Half of one long side of a rover's electronics body; 8 are needed a year.
- Datum: y from the vehicle's middle plane, z from the underside of the floor tray.
- Outside it, below: the tray's flange, 41 mm high. The bend inside the flange ends at z = 7.
- Above: an angle rail whose underside is at z = 165.8. Its leg, 3.2 mm thick, covers the wall's outside down to z = 131.
- At y = 0 it meets the other half. At y = 352 a thin guard with an inner bend radius of 0.8 mm wraps the corner.
- Behind it: pillars with M5 threads at y = 10 and 341, z = 20 and 144. The middle one is 38 mm wide and backs the joint at y = 0.
- A bearing lug outside is held by M5 screws at y = 241, z = 20 and 33, with about 200 N in the wall's plane.
- Two M16 cable glands at y = 48 and 112, z = 24, located by 16.3 mm holes in the flange.
- Keeps out dust. Both hands are needed.

This wall closes a side and is clamped between stiffer parts, so a flat sheet is enough. I laser cut it from 1.9 mm 5052-H32. With no bends or countersinks, the same piece turns over to serve the other hand.

Its foot is at z = 8, 1 mm above the tray's inner bend, so it lies flat against the flange. The top stops 0.5 mm under the rail. At the middle each half stays 0.25 mm back from the joint, and the outer end stops 0.8 mm short of the corner, where the guard's bend needs room.

All six screw holes are 5.5 mm for M5. The gland holes are 17 mm, larger than those in the flange, so the flange alone locates the glands and a small misfit does no harm. The bearing lug's load passes from its screws into the tray flange clamped against the wall.

The part in FreeCAD (millimetres):

```python
"""Bay wall."""

import FreeCAD as App
import Part
from FreeCAD import Vector

PANEL_T = 1.9
TRAY_T = 3.04
BODY_Y = 355
LID_Z = 446
WALL_Y = BODY_Y - TRAY_T
WALL_FOOT = 285
PILLAR = 15.875
PILLAR_Y = WALL_Y - TRAY_T - PILLAR / 2
MID_SCREW_Y = 10
LONG_SCREW_Z = (297, 421)
TOP_RAIL_T = 3.175
GUARD_BEND = 0.8
GLAND_Y, GLAND_Z, GLAND_HOLE = (48, 112), 301, 16.3
CRANK_LUG_Y = 241
CRANK_LUG_SCREW_Z = (297, 310)
CLEAR = {3: 3.4, 4: 4.5, 5: 5.5, 8: 8.2}


def pierce(plate, d, points):
    return plate.cut([Part.makeCylinder(d / 2, PANEL_T + 2, Vector(x, y, -1)) for x, y in points])


LONG_WALL_LOW = [(MID_SCREW_Y, LONG_SCREW_Z[0]), (PILLAR_Y, LONG_SCREW_Z[0])] + [(CRANK_LUG_Y, z) for z in CRANK_LUG_SCREW_Z]


def bay_wall():
    """Flat x is the distance from the rover's middle plane, flat y the height above the ground; the tray's underside, the brief's z = 0, lies at 277."""
    top = LID_Z - TOP_RAIL_T - 0.5
    plate = Part.makeBox(WALL_Y - GUARD_BEND - 0.25, top - WALL_FOOT, PANEL_T, Vector(0.25, WALL_FOOT, 0))
    plate = plate.makeFillet(1, [e for e in plate.Edges if e.BoundBox.ZLength > PANEL_T / 2])
    plate = pierce(plate, CLEAR[5], LONG_WALL_LOW + [(y, LONG_SCREW_Z[1]) for y in (MID_SCREW_Y, PILLAR_Y)])
    return pierce(plate, GLAND_HOLE + 0.7, [(y, GLAND_Z) for y in GLAND_Y])


result = bay_wall()
Part.show(result)
```
